Fitters add this small anchor on site to tie two overlapping steel panels of a firestop collar to the wall, using one 4.8 mm screw. Taking the slot's centre and the outer panel's surface as zero, the wall plane is 11.5 mm away, the slot is 16 × 2.5 mm with round ends and passes through both panels to a depth of 3.5 mm, 9.5 mm of depth is free in all, a 0.5 mm film lies on the surface, and the anchor may stand up to 26 mm above it. The panels push outward, away from the tray, with 45 N, or pull off the wall with 27 N; the place is dry and indoors, and 8,000 are used a year.

One strip bent twice does the job: a hook down through the slot, a foot across the panel and a leg up the wall. At 8,000 a year a progressive die pays, and a constant 14 mm width keeps it simple.

The hook is 7 mm long. With the foot on the film it still passes the inner panel by 3 mm and stays within the free depth. Its corners have 0.75 mm lengthwise to the slot's round ends, and each face has 0.5 mm.

The sheet is 1.5 mm galvanised steel DX51D, left bare. An outward push at the hook bends the foot: 45 × 10.75 / 5.25 = 92 MPa. The same moment runs up the leg to the screw hole, where only 8.5 mm of width is left: 45 × 10.75 / 3.19 = 152 MPa. A pull off the wall acts on the hook as low as the inner panel's underside, 20 mm below the hole: 27 × 20 / 3.19 = 169 MPa. DX51D isn't sure to carry that: the 270 MPa listed for it is tensile strength, and its yield isn't guaranteed. The sheet must change to S250GD, whose guaranteed yield of 250 MPa is above all three.

The 5.5 mm hole is 16 mm up, in a rounded end that stops at 23 mm.

CAD program (FreeCAD, mm):

```python
"""Loose tab. Its hook drops into the slot, its foot bears on the film and its leg lies on the wall.

The origin is over the slot's centre at the foot's underside, 0.5 mm above the outer panel's surface.
"""

import FreeCAD as App
import Part
from FreeCAD import Vector

DEPTH = 81.5
T, BEND_R = 1.5, 1.5
MID = T / 2
TAB_REACH = 26
TAB_HOLE_IN = 10
CLIP_Y = 70
LOOSE_W = 14
LOOSE_HOLE = 5.5
HOOK = 7

leg, hole = DEPTH - MID - CLIP_Y, TAB_REACH - TAB_HOLE_IN

# Sheet with sharp corners, as (y, z) points
outline = [
    (-MID, -HOOK),
    (-MID, T),
    (leg - MID, T),
    (leg - MID, hole),
    (leg + MID, hole),
    (leg + MID, 0),
    (MID, 0),
    (MID, -HOOK),
]
points = [Vector(-LOOSE_W / 2, y, z) for y, z in outline]
profile = Part.Face(Part.makePolygon(points + points[:1]))
part = profile.extrude(Vector(LOOSE_W, 0, 0))

# Bends, inside and outside
inside = [(MID, 0), (leg - MID, T)]
outside = [(-MID, T), (leg + MID, 0)]
for corners, radius in ((inside, BEND_R), (outside, BEND_R + T)):
    centres = [Vector(0, y, z) for y, z in corners]
    edges = [e for e in part.Edges if any(e.CenterOfMass.distanceToPoint(c) < 0.001 for c in centres)]
    part = part.makeFillet(radius, edges)

# Round end of the leg and its hole
base, axis = Vector(0, leg + MID, hole), Vector(0, -1, 0)
part = part.fuse(Part.makeCylinder(LOOSE_W / 2, T, base, axis)).removeSplitter()
part = part.cut(Part.makeCylinder(LOOSE_HOLE / 2, T, base, axis))

result = part
Part.show(result)
```
